Eight 6.75 mm balls must stay evenly spaced on a 29 mm circle between two bearing rings; this part keeps them so, and it goes in from one side after the balls are in place. Taking the ball plane as datum, the inner ring's shoulder is 24.6 mm across and the outer ring's is 33.2 mm. Behind the part, a seal's rubber pad lies at 4.8 mm, with a bead up to 25.3 mm diameter that reaches in to 4.5 mm. Outside 31.2 mm diameter the seal's steel plate steps in to 4.6 mm. The part turns at about 190 rpm in lithium grease at -10 to 80 °C, carries no bearing load, and should touch neither ring. The quantity is 200,000 a year.

Fitting from one side points to a crown that snaps over the balls, injection moulded in PA6-GF30.

Each pocket is a sphere of 3.45 mm radius, 0.075 mm larger than the ball's. Its claws reach 1.2 mm past the ball plane, where the mouth is 6.47 mm wide, so they spread 0.28 mm to pass the ball and then hold it. The claws are 0.85 mm thick and stand free of their neighbours, so they can spring over the balls and off the mould's pins.

The body runs from 26 to 31 mm diameter and clears the rings by 0.7 and 1.1 mm, so it is carried by the balls alone. Its closed back, at 4.25 mm, is 0.8 mm thick under the balls. Floated right back by 0.24 mm, it still clears the rubber pad by 0.3 mm.

The gate's stub is sunk 0.1 mm in a dimple under a thick claw root, where the ring hardly bends.

The model, in CadQuery:

```python
"""Cage."""

from math import cos, radians, sin, tan
import cadquery as cq

BALLS, BALL_D = 8, 6.75
PITCH_D = 29
CAGE_INSIDE, CAGE_OUTSIDE = 26, 31
CAGE_BACK, CAGE_RING = -4.25, 1.2
POCKET_R, ROOT_R = 3.45, 0.4
CLAW, CLAW_Z = 0.85, 1.2  # the claws close to 0.3 under the ball's diameter and spring over it
DRAFT = 1
GATE_D, STUB = 0.9, 0.3  # what the gate leaves
DIMPLE_D, DIMPLE_FLOOR_D, DIMPLE_DEEP = 2, 1.6, 0.4  # sinks that stub, clear of the seal
GATE_ANGLE = 12  # from a pocket: under a claw's thick root, so that dimple and weld line lie where the ring hardly bends
GATE_R = (CAGE_INSIDE + CAGE_OUTSIDE) / 4
GATE = cq.Vector(
    GATE_R * cos(radians(GATE_ANGLE)), GATE_R * sin(radians(GATE_ANGLE)), CAGE_BACK + DIMPLE_DEEP
)

lean = (CLAW_Z - CAGE_BACK) * tan(radians(DRAFT))
cup, root = POCKET_R + CLAW, CAGE_BACK + CAGE_RING
foot = cup + 2 * ROOT_R
root_x = cup + lean * root / CAGE_BACK
claws = (
    cq.Workplane("YZ", origin=(PITCH_D / 2, 0, 0))
    .moveTo(-foot, CAGE_BACK)
    .lineTo(foot, CAGE_BACK)
    .lineTo(foot, root)
    .lineTo(root_x, root)
    .lineTo(cup, 0)
    .threePointArc((0, cup), (-cup, 0))
    .lineTo(-root_x, root)
    .lineTo(-foot, root)
    .close()
    .extrude(BALL_D / 2, both=True)
    .edges("|X")
    .filter(lambda e: abs(e.Center().z - root) < 0.01 and abs(e.Center().y) < cup + ROOT_R)
    .fillet(ROOT_R)
)

cage = cq.Workplane("XY", origin=(0, 0, CAGE_BACK)).circle(CAGE_OUTSIDE / 2 + 1).extrude(CAGE_RING)
for i in range(BALLS):
    cage = cage.union(claws.rotate((0, 0, 0), (0, 0, 1), i * 360 / BALLS))

envelope = (
    cq.Workplane("XZ")
    .polyline([
        (CAGE_INSIDE / 2, CAGE_BACK),
        (CAGE_OUTSIDE / 2, CAGE_BACK),
        (CAGE_OUTSIDE / 2 - lean, CLAW_Z),
        (CAGE_INSIDE / 2 + lean, CLAW_Z),
    ])
    .close()
    .revolve(360, (0, 0), (0, 1))
)
cage = cage.intersect(envelope)

pockets = (
    cq.Workplane("XY")
    .polarArray(PITCH_D / 2, 0, 360, BALLS)
    .sphere(POCKET_R, direct=(1, 0, 0), combine=False)
)
cage = cage.cut(pockets)

dimple = cq.Solid.makeCone(
    DIMPLE_FLOOR_D / 2, DIMPLE_D / 2, DIMPLE_DEEP, pnt=GATE, dir=cq.Vector(0, 0, -1)
)
stub = cq.Workplane("XY", origin=GATE.toTuple()).circle(GATE_D / 2).extrude(-STUB)
cage = cage.cut(cq.Workplane(obj=dimple)).union(stub)

result = cage
```
